Design the pinion on the slewing motor of a handling robot.

Measure from the motor's flange along its shaft. The shaft is 22 mm in diameter and 55 long, with a shoulder at 7, a 6 × 6 × 32 parallel key and an M8 thread in its end. The shoulder is 28 mm across and runs in the motor's own oil seal, whose housing ends at 6.

The pinion drives a module 2 gear with 90 teeth of 20°, 115 mm from the shaft's axis; that gear's teeth lie between 34 and 52. Peak torque is 23 N m, top speed 3,000 rpm, with frequent reversals in fluid grease.

For service the motor comes out with the pinion still on it, through a round opening of 62 mm. The room's floor is at 69, and whatever holds the pinion on must end before it. On the gear's side the slewing reducer's case stands in the room: it ends at 60, and comes within 15.5 mm of the shaft's axis. We build 400 robots a year with one each.

At 115 mm centres against 90 teeth of module 2, the pinion has 25 teeth: 50 mm pitch circle, 54 mm over the tips. It passes the 62 mm opening with 4 mm all round.

The teeth run from 32 to 56, which overlaps the wheel by 2 mm on one side and 4 mm on the other, so small height errors cost no contact. Behind them a plain 38 mm hub reaches back to the shaft's shoulder.

The pinion ends 1 mm beyond the shaft. An end washer and M8 screw therefore clamp it against the shoulder and do not bottom on the shaft. A 3 mm washer and 8 mm head end at 67, short of the floor. The teeth stop 4 mm short of the reducer's case and the washer 1 mm; the head, 13 mm across, passes beside it.

The key carries 23 / 0.011 = 2.1 kN, about 32 MPa on the keyway's flank. Above the keyway 8.7 mm of metal remains under the tooth roots. It is 16MnCr5, turned, hobbed and case-hardened, with ground flanks, to stand the reversals.

CAD program (CadQuery, mm):

```python
"""J1 pinion."""

import math
import cadquery as cq


def polar(r, angle):
    return r * math.cos(math.radians(angle)), r * math.sin(math.radians(angle))


def spaced(count, start=0):
    return [start + 360 * k / count for k in range(count)]


def gear_outline(sketch, module, teeth, backlash):
    """Spur teeth of 20 degrees, one of them on the first axis. Each flank is drawn as an arc, a few hundredths of a millimetre off the involute to which it is ground."""
    pitch = module * teeth / 2
    base, tip, root = pitch * math.cos(math.radians(20)), pitch + module, pitch - 1.25 * module

    def half(r):
        roll = [math.acos(min(base / v, 1)) for v in (pitch, r)]
        return math.degrees((math.pi * module / 2 - backlash) / (2 * pitch) + math.tan(roll[0]) - roll[0] - math.tan(roll[1]) + roll[1])

    for k, a in enumerate(spaced(teeth)):
        up, down = ([polar(r, a + s * half(r)) for r in (root, pitch, tip)] for s in (-1, 1))
        sketch = sketch.lineTo(*up[0]) if k else sketch.moveTo(*up[0])
        sketch = sketch.threePointArc(up[1], up[2]).lineTo(*down[2]).threePointArc(down[1], down[0])
    return sketch.close()


shaft = (22, 55, 7, 8)  # diameter, length, height of its collar, end thread
key = (6, 32)  # width and height, length
keyway = shaft[0] / 2 + key[0] / 2 - 0.2

BACKLASH = 0.04  # off each gear's teeth
J1_MODULE, J1_TEETH = 2, (25, 90)  # pinion, centre gear

# It sits on its motor's keyed shaft, between the collar and an end washer; z runs from the motor's flange.
teeth, hub, width = J1_TEETH[0], 38, 24
low, high = shaft[2], shaft[1] + 1
r, tip = shaft[0] / 2, J1_MODULE * (teeth / 2 + 1)

gear = (
    cq.Workplane("XZ")
    .polyline([
        (r + 0.5, low), (hub / 2 - 0.5, low), (hub / 2, low + 0.5),
        (hub / 2, high - width),
        (tip - 1, high - width), (tip, high - width + 1),
        (tip, high - 1), (tip - 1, high),
        (r + 0.5, high), (r, high - 0.5), (r, low + 0.5),
    ])
    .close()
    .revolve(360, (0, 0, 0), (0, 1, 0))
)

# DIN 6885 keyway in a hub, toward x.
gear = gear.cut(
    cq.Workplane("XY", origin=(0, 0, low)).box(keyway, key[0], high - low, centered=(False, True, False))
)

gaps = cq.Workplane("XY", origin=(0, 0, high - width)).circle(J1_MODULE * (teeth / 2 + 2))
gaps = gear_outline(gaps, J1_MODULE, teeth, BACKLASH).extrude(width)

result = gear.cut(gaps)
```
